Near the middle of an aircraft's tailplane one rib has to hold the servo that moves the elevator. Measured aft from the leading edge on the chord line, it sits on two 25 mm spar tubes at 105 and 229 mm, within 1.2 mm skins of a symmetric section, 460 mm in chord and 11 % thick, and the elevator's round nose begins at 283 mm. The servo's shaft is at 176.6 mm; its case is 56 x 24 mm, from 42 mm ahead of the shaft to 14 mm behind, with M3 screws 66 x 14 mm apart, from 47 ahead to 19 behind. Its peak of 10 N m pulls a 28 mm arm's rod with 360 N, the servo is changed in service, and each of 40 aircraft a year has one such rib.

The servo's torque has to reach the spars. They are 124 mm apart, so 10 N m becomes about 80 N on each, and the rod's pull adds 180 N, which bonded holes of 25.2 mm carry easily. The harder demand is four small threads that survive servo changes, and that decides for metal over plywood.

I cut the rib from 4 mm 6061-T6 by laser and tap the M3 holes, which gives eight turns of thread. The case's window fits between the spars with 0.3 mm all round, and over 10 mm of metal stays between the front screws and the front spar's hole.

The outline lies 1.35 mm inside the surface for skin and glue. The rib stops at 279 mm, 4 mm ahead of the elevator's nose, so the elevator turns freely past it. A 22 mm hole lies ahead of the front spar.

The model, in CadQuery:

```python
"""Elevator servo rib."""

import math
import cadquery as cq

BOND = 0.15  # glue line between a frame and its skin
BLUNT = 5
PLATE = 4
SERVO_CASE_X = (-42, 14)
SERVO_W = 24
SERVO_SCREWS = [(x, y) for x in (-47, 19) for y in (-7, 7)]
LONG_ARM = 28
LINK_L = 125
TAIL_WALL = 1.2
TAIL_CHORD = 455 + BLUNT
TAIL_THICKNESS = 0.11
TAIL_SPARS = (105, 229)
TAIL_SPAR_D = 25
ELEVATOR_HINGE = 300
ELEVATOR_HORN = 48
SLIP = 0.2  # a laser-cut hole over the tube that is bonded in it


def steps(first, last, count):
    return [first + (last - first) * k / count for k in range(count + 1)]


def solve(function, low, high):
    """Where the function passes zero between low and high."""
    rising = function(high) > function(low)
    for _ in range(40):
        middle = (low + high) / 2
        low, high = (low, middle) if (function(middle) > 0) == rising else (middle, high)
    return middle


def point(f, inset=0):
    """x and height over the chord, at the fraction f squared of the chord, inset from the face."""
    def outside(f):
        u = f * f
        half = 5 * TAIL_THICKNESS * (0.2969 * f - 0.126 * u - 0.3516 * u ** 2 + 0.2843 * u ** 3 - 0.1036 * u ** 4)
        return TAIL_CHORD * u, TAIL_CHORD * half
    (x, z), (x0, z0), (x1, z1) = outside(f), outside(f - 1e-5), outside(f + 1e-5)
    run = math.hypot(x1 - x0, z1 - z0)
    return x + inset * (z1 - z0) / run, z - inset * (x1 - x0) / run


def fraction(x, inset=0):
    return solve(lambda f: point(f, inset)[0] - x, 0, 1.02)


def height(x, inset=0):
    return point(fraction(x, inset), inset)[1]


def outline(inset=0, depth=5):
    """The whole section, drawn in XY, cut off square where its tail has thinned to depth."""
    end = solve(lambda x: 2 * height(x, inset) - depth, TAIL_CHORD / 2, TAIL_CHORD)
    upper = [point(f, inset) for f in steps(0, fraction(end, inset), 24)]
    lower = [(x, -z) for x, z in upper]
    parameters = list(range(len(upper)))
    return (
        cq.Workplane("XY")
        .spline(lower, parameters=parameters)
        .lineTo(*upper[-1])
        .spline(upper[::-1], parameters=parameters)
        .close()
    )


ELEVATOR_RADIUS = height(ELEVATOR_HINGE) - 0.6
ELEVATOR_SERVO_X = ELEVATOR_HINGE - math.sqrt(LINK_L ** 2 - (ELEVATOR_HORN - LONG_ARM) ** 2)
TAIL_INSET = TAIL_WALL + BOND
RIB_END = ELEVATOR_HINGE - ELEVATOR_RADIUS - 4

# The window for the servo's case
window = (
    cq.Workplane("XY")
    .moveTo(ELEVATOR_SERVO_X + sum(SERVO_CASE_X) / 2, 0)
    .rect(SERVO_CASE_X[1] - SERVO_CASE_X[0] + 0.6, SERVO_W + 0.6)
    .extrude(PLATE)
    .edges("|Z")
    .fillet(2)
)

result = (
    outline(TAIL_INSET, 4)
    .pushPoints([(x, 0) for x in TAIL_SPARS])
    .circle((TAIL_SPAR_D + SLIP) / 2)
    .pushPoints([(55, 0)])
    .circle(22 / 2)
    # the holes for the servo's ears
    .pushPoints([(ELEVATOR_SERVO_X + x, y) for x, y in SERVO_SCREWS])
    .circle(3 / 2)
    .extrude(PLATE)
    .cut(window)
    .intersect(cq.Workplane("XY").box(RIB_END, 100, 100, centered=(False, True, True)))
)
```
